The hand lifts a boiling kettle by this piece. Distances run from its free end along the axis of a steel rod inside it.

- Rod: 6 mm thick and straight to 104.8 mm, with an M4 end up to 8.5 mm. The piece slides over it. Past 104.8 mm the rod bends down, at 9 mm radius on its centre line, and follows the inside of the neck's crown.
- End nut: 9 mm across, clamps from the free end.
- Neck: its end face crosses the axis at 103.4 mm, 35.5° off square, with the upper edge farther along. It is a channel 19 mm wide outside and 16 mm inside. The crown's inside has 56 mm radius about a point 81.9 mm along and 46.6 mm below the axis.
- Neck cover: 0.5 mm sheet that closes the channel's open underside, up to the end face. In the middle, its outer face has 39 mm radius about a point 81.8 mm along and 48.1 mm below the axis. Toward the channel's walls it slopes up by 2 mm, and its lips there end 3.2 mm above the middle. The piece backs it from inside.
- The neck must stop the piece from turning.
- Lid knob: its top is 41 mm below the axis at 56 mm. Leave 25 mm for fingers.
- Pull: 75 N upward at 60 mm.
- Holdable bare at the boil.
- 100,000 a year.

Bare hands and steam call for a material that insulates and stays stiff when hot, so the grip is moulded in phenolic. The mould parts in the grip's middle plane.

The section swells from the 9 mm nut to an oval about 28 mm deep and 25 mm wide under the palm, then runs down to the neck. Its underside stays 31 mm above the knob.

The rod's bore is made by one long core pin, which has to draw out toward the neck. It therefore tapers by 0.5° a side, from 6.1 mm near the nut to nearly 8 mm at the neck. A 4.5 mm hole lets the threaded end through.

A round rod cannot stop the grip from turning. A spigot 5 mm long enters the channel instead, shaped to the inside of its crown with 0.15 mm of play. Tightening the nut draws it up under the crown and presses the slanted end faces together.

The part in FreeCAD (millimetres):

```python
"""Grip. Its spigot is drawn up under the neck's crown when the tip (the end nut) is tightened, and backs the neck cover.

The core is the steel rod. Points are (x, z) in the kettle's middle plane, from the centre of its underside.
The finished part has its free end at the origin, Z along the rod toward the neck, and X pointing down.
"""

import FreeCAD as App
import Part
from FreeCAD import Vector
from math import acos, atan2, copysign, cos, degrees, radians, sin, tan


def ray(length, angle):
    return Vector(length * cos(radians(angle)), length * sin(radians(angle)), 0)


def place(point, angle=90):
    """A frame at a point (x, z) of the middle plane, whose z axis rises at the angle."""
    return App.Placement(Vector(point.x, 0, point.y), App.Rotation(Vector(0, 1, 0), 90 - angle))


NECK, NECK_R, NECK_CORNER = Vector(26, 132), 57.5, 7  # the arc of its crown
NECK_W, NECK_T = 19, 1.5
JOINT = Vector(41, 177)
JOINT_ANGLE = 150
TIP, CORE_ANGLE = Vector(-60, 170.5), 5.5
TIP_D = 9
CORE_D = 6
CORE_BEND_R = 9
BORE_D, BORE_FROM, BORE_DRAFT, STUD_HOLE = 6.1, 6, 0.5, 4.5
SPIGOT_L, SPIGOT_DROP, SPIGOT_CORNER, SPIGOT_PLAY = 5, 10.9, 5, 0.15
GRIP_END = 21
GRIP_ROWS = [  # lowest point, highest point, width and fullness of each section
    (TIP - ray(TIP_D / 2, CORE_ANGLE + 90), TIP + ray(TIP_D / 2, CORE_ANGLE + 90), TIP_D, 2),
    (Vector(-44.5, 166), Vector(-45.5, 181.5), 15, 2),
    (Vector(-30, 166), Vector(-30, 187.5), 20, 2),
    (Vector(-15, 166), Vector(-14, 192), 23.5, 2.1),
    (Vector(-1.5, 166.5), Vector(1.5, 194), 25, 2.2),
    (Vector(12, 168), Vector(16.5, 193.5), 24.5, 2.3),
    (Vector(24, 169), Vector(31.5, 190.5), 22.5, 2.6),
    (JOINT + ray(GRIP_END / 2, JOINT_ANGLE + 90), JOINT - ray(GRIP_END / 2, JOINT_ANGLE + 90), NECK_W + 1, 3.2),
]
DRAFT = 1
CORE_SEAT_R = NECK_R - NECK_T - CORE_D / 2
CORE_START = ray((TIP - NECK).Length, degrees(atan2(TIP.y - NECK.y, TIP.x - NECK.x)) - CORE_ANGLE)
CORE_BEND = degrees(acos((CORE_START.y - CORE_BEND_R) / (CORE_SEAT_R - CORE_BEND_R)))
CORE_RUN = (CORE_SEAT_R - CORE_BEND_R) * sin(radians(CORE_BEND)) - CORE_START.x


def neck_form(inset):
    """Half a disc with a rounded rim: the neck's outside, or the room inside it."""
    r, w, corner = NECK_R - inset, NECK_W / 2 - inset, NECK_CORNER - inset
    mid = corner * (1 - cos(radians(45)))
    outline = [
        Part.LineSegment(Vector(0, -w, 0), Vector(0, -w, r - corner)),
        Part.Arc(Vector(0, -w, r - corner), Vector(0, mid - w, r - mid), Vector(0, corner - w, r)),
        Part.LineSegment(Vector(0, corner - w, r), Vector(0, w - corner, r)),
        Part.Arc(Vector(0, w - corner, r), Vector(0, w - mid, r - mid), Vector(0, w, r - corner)),
        Part.LineSegment(Vector(0, w, r - corner), Vector(0, w, 0)),
        Part.LineSegment(Vector(0, w, 0), Vector(0, -w, 0)),
    ]
    face = Part.Face(Part.Wire([piece.toShape() for piece in outline]))
    return face.revolve(Vector(0, 0, 0), Vector(0, 1, 0), 180)


def grip_section(low, high, width, fullness):
    """An oval across the grip; a fullness of 2 is an ellipse."""
    bulge = lambda v: copysign(abs(v) ** (2 / fullness), v)
    up = (high - low) * 0.5
    ring = [Vector(up.Length * bulge(p.x), width / 2 * bulge(p.y), 0) for p in (ray(1, a) for a in range(0, 360, 15))]
    curve = Part.BSplineCurve()
    curve.interpolate(Points=ring, PeriodicFlag=True, Parameters=[float(i) for i in range(len(ring) + 1)])
    wire = Part.Wire([curve.toShape()])
    wire.Placement = place(low + up - TIP, degrees(atan2(up.y, up.x)) - 90)
    return wire


def grip_body():
    """The grip's outside, in the frame of its core."""
    body = Part.makeLoft([grip_section(*row) for row in GRIP_ROWS], True, False, False, 8)
    body.Placement = place(Vector(0, 0), CORE_ANGLE).inverse()
    return body


def grip_bore():
    """The tapered room for the core, and the hole for its threaded end."""
    length = CORE_RUN + 2 * SPIGOT_L - BORE_FROM
    room = Part.makeCone(
        BORE_D / 2, BORE_D / 2 + length * tan(radians(BORE_DRAFT)), length, Vector(0, 0, BORE_FROM)
    )
    return Part.makeCylinder(STUD_HOLE / 2, BORE_FROM).fuse(room)


def spigot_section(z, inset):
    """The spigot's outline at a height: a rectangle with round corners."""
    middle = SPIGOT_DROP - GRIP_END / 2
    x, y = GRIP_END / 2 - SPIGOT_CORNER, NECK_W / 2 - NECK_T - SPIGOT_CORNER
    corners = [(x, y, 0), (-x, y, 90), (-x, -y, 180), (x, -y, 270)]
    arcs = [
        Part.makeCircle(SPIGOT_CORNER - inset, Vector(middle + cx, cy, z), Vector(0, 0, 1), a, a + 90)
        for cx, cy, a in corners
    ]
    edges = []
    for arc, following in zip(arcs, arcs[1:] + arcs[:1]):
        edges += [arc, Part.makeLine(arc.Vertexes[-1].Point, following.Vertexes[0].Point)]
    return Part.Wire(edges)


to_core, start = place(TIP, CORE_ANGLE).inverse(), CORE_RUN - 3 * SPIGOT_L
neck_room = neck_form(NECK_T + SPIGOT_PLAY)
neck_room.Placement = to_core * place(NECK)
beyond_joint = Part.makeBox(
    4 * GRIP_END, 4 * GRIP_END, SPIGOT_L, Vector(-2 * GRIP_END, -2 * GRIP_END, -SPIGOT_L)
)
beyond_joint.Placement = to_core * place(JOINT, JOINT_ANGLE)
# room for the core's bend
bend_room = Part.makeBox(
    GRIP_END, CORE_D + 0.8, 5 * SPIGOT_L, Vector(-GRIP_END, -(CORE_D + 0.8) / 2, start)
)
spigot = Part.makeLoft(
    [
        spigot_section(start, 0),
        spigot_section(start + 5 * SPIGOT_L, 5 * SPIGOT_L * tan(radians(DRAFT))),
    ],
    True,
    True,
)
spigot = spigot.common(neck_room).common(beyond_joint).cut(bend_room)
grip = grip_body().fuse(spigot).cut(grip_bore()).removeSplitter()

result = grip
Part.show(result)
```
